The stem lifts and lowers a valve's gate. A nut that turns but cannot travel drives it, and the gate keeps it from turning.

Heights from the gate's pin, valve shut:
- Gate: plate 6 thick, its top edge 12 above the pin. The pin is 8 in diameter, with 19.5 between its head and its split pin.
- A fixed gland lies 15.9 below the pin.
- Nut: Tr18 × 4 left hand. Its lower recess is 25 in diameter with its floor at 83; the nut's top is at 117.5.
- The stroke is 64, and this part must end it by meeting the recess's floor.
- Load: 7.6 kN either way, with 13 N m of torque from the thread, friction included.
- Outdoors, greased, 2,000 a year.

Bar of 304, 24 in diameter, is turned and threaded, then slit to make the fork in one piece with the screw.

The slot is 6.3 wide and 24.3 deep, so the plate's edge stays 0.3 off its floor and the pin takes the load. Flats 18 apart suit the pin and leave cheeks of 5.85. The fork's end is 12 below the pin, 3.9 clear of the gland.

The fork's shoulder sits 19 above the pin. From there to the recess's floor is 83 − 19 = 64, which is the stroke. At 24 in diameter it enters the 25 recess.

A neck of 13 lets the threading tool run out. It is the weakest section: 57 MPa of pull and 30 MPa of twist combine to 77 MPa, against about 205. The total length of 150 keeps the thread right through the nut when shut.

The model, in build123d:

```python
"""Stem. Heights are from the fork's end, 12 below the gate's pin, and z runs up toward the nut."""

from math import radians, tan
from build123d import *

CHAMFER = 0.5
STEM_D = 18
LEAD = 4
THREAD_DEPTH = 2.25
THREAD_ROOT = 1.4
FLANK = 15
STEM_L, STEM_CHAMFER = 150, 2.5
FORK_D, FORK_L, FORK_FLATS, FORK_SLOT, FORK_DEPTH = 24, 31, 18, 6.3, 24
FORK_HOLE, FORK_PLAY, NECK_D, NECK_L = 8.1, 0.3, 13, 8
STEM_START = FORK_L + LEAD  # where the groove begins, in the neck
ON_BASE = (Align.CENTER, Align.CENTER, Align.MIN)


def turned(points, arc=360):
    """Revolves an outline of (radius, z) about z."""
    with BuildPart() as piece:
        with BuildSketch(Plane.XZ):
            Polygon(*points, align=None)
        revolve(axis=Axis.Z, revolution_arc=arc)
    return piece.part


def thread_turn(root_r, outward):
    """One left-hand turn of the trapezoidal groove, which opens outward (1) or inward (-1) from its root."""
    depth = THREAD_DEPTH + 0.25
    mouth_r, mouth = root_r + outward * depth, THREAD_ROOT / 2 + depth * tan(radians(FLANK))
    with BuildPart() as turn:
        with BuildLine():
            Helix(LEAD, LEAD, root_r, lefthand=True)
        with BuildSketch(Plane.XZ):
            Polygon((root_r, -THREAD_ROOT / 2), (mouth_r, -mouth), (mouth_r, mouth), (root_r, THREAD_ROOT / 2), align=None)
        sweep(is_frenet=True)
    return turn.part


r, neck_end = STEM_D / 2, FORK_L + NECK_L
with BuildPart() as stem:
    add(turned([(0, 0), (FORK_D / 2, 0), (FORK_D / 2, FORK_L - CHAMFER), (FORK_D / 2 - CHAMFER, FORK_L), (NECK_D / 2, FORK_L), (NECK_D / 2, neck_end),
                (r, neck_end + r - NECK_D / 2), (r, STEM_L - STEM_CHAMFER), (r - STEM_CHAMFER, STEM_L), (0, STEM_L)]))
    turn = thread_turn(r - THREAD_DEPTH, 1)
    for z in range(STEM_START, STEM_L + LEAD, LEAD):
        add(Pos(0, 0, z) * turn, mode=Mode.SUBTRACT)
    Box(FORK_SLOT, FORK_D, FORK_DEPTH + FORK_PLAY, align=ON_BASE, mode=Mode.SUBTRACT)
    with GridLocations(FORK_FLATS + FORK_SLOT, 0, 2, 1):
        Box(FORK_SLOT, FORK_D, FORK_DEPTH, align=ON_BASE, mode=Mode.SUBTRACT)
    with Locations((0, 0, FORK_DEPTH / 2)):
        Cylinder(FORK_HOLE / 2, FORK_D, rotation=(0, 90, 0), mode=Mode.SUBTRACT)

result = stem.part
```
